Behind a pump motor, 18 wires in a bundle about 6 mm thick pass through a notch in an 8 mm end plate, and must be held there so that they neither chafe on its edge nor drift into a battery that slides past. The notch is 11 mm wide, opens from a 16 mm round and is centred 24 mm above the plate's axis; M3 threads lie 14 mm to each side of that centre. The battery leaves a window 46 mm to each side of the axis and up to 42 mm above it, and a round boss of 9 mm radius stands on the axis. Plug housings go on the wires after they are in place. It is dry inside, loads are a few newtons, and 100 are needed a year.

Nothing here carries real load, and 100 a year does not pay for a mould, so the clamp is printed in PA12, which is kinder to wire insulation than a metal edge.

A 3 mm foot, 40 × 14 mm, spans the notch and takes two M3 screws 28 mm apart. Its lower edge lies 17 mm above the axis, 8 mm clear of the boss, and its top at 31 mm stays inside the battery's window.

A 12 mm sleeve rises 7 mm from the foot, with a 7 mm bore for the 6 mm bundle. It guides the wires straight for 10 mm in all. A 4 mm slot down one side lets the sleeve give a little. The foot itself is a closed eye: the wires are threaded through before their plug housings go on, and cannot jump out later.

CAD program (CadQuery, mm):

```python
"""Harness clamp. The origin is the notch's centre on the plate's face, 24 mm above the plate's axis; Y points up, Z away from the plate."""

import cadquery as cq

CLAMP_X = 14

part = (
    cq.Workplane("XY")
    .slot2D(2 * (CLAMP_X + 6), 14)
    .extrude(3)
    .union(cq.Workplane("XY", origin=(0, 0, 3)).circle(12 / 2).extrude(7))
)

part = part.cut(
    cq.Workplane("XY")
    .pushPoints([(CLAMP_X, 0), (-CLAMP_X, 0)])
    .circle(3.4 / 2)
    .extrude(3)
)
part = part.cut(cq.Workplane("XY").circle(7 / 2).extrude(10))
part = part.cut(
    cq.Workplane("XY", origin=(0, 0, 3)).box(4, 8, 7, centered=(True, False, False))
)

result = part
```
